Between an M8 bolt and a plastic clamp jaw that rocks 14° either way, something has to pass on 11.9 kN while staying square to the bolt. The jaw offers a dome of 25 mm radius, broken by a slot for the bolt, 20 mm long and 8.9 wide, widening to 10.4 over the middle 7, and by six 2 mm holes; above sits a conical spring washer 18 mm across, which needs a flat face. The plastic should see no more than about 70 MPa on average. It is outdoors, and 200,000 are needed a year.

The underside is a hollow of the dome's own 25 mm radius, so the jaw can rock beneath it and still bear over an area. The top is flat for the spring washer.

The slot takes most of the middle, so the load rests on the dome to either side of it. At 24 mm across, about 240 mm² of plastic is left: 50 MPa. A 20 mm washer would have about 115 mm², or over 100 MPa.

The hollow leaves 2.6 mm of steel at the 8.4 mm bore and 5.3 at the rim, and that stiff ring spans the slot. Cold heading in C10C forms the hollow directly, with no cutting; the bore is then pierced and the ring zinc plated. The outer edges are rounded 0.2 mm.

CAD program (CadQuery, mm):

```python
"""Washer."""

import cadquery as cq

PIVOT = 6
SEAT_Z = 19
SEAT_R = SEAT_Z + PIVOT
WASHER_D, WASHER_BORE, WASHER_T = 24, 8.4, 2.2  # its thickness over the dome's top

washer = (
    cq.Workplane("XY", origin=(0, 0, WASHER_T))
    .circle(WASHER_D / 2)
    .circle(WASHER_BORE / 2)
    .extrude(-3 * WASHER_T)
)

# hollow underneath, to lie on the dome
washer = washer.cut(cq.Workplane("XY", origin=(0, 0, -SEAT_R)).sphere(SEAT_R))

result = (
    washer.edges("%CIRCLE")
    .filter(lambda e: abs(e.radius() - WASHER_D / 2) < 1e-3)
    .fillet(0.2)
)
```
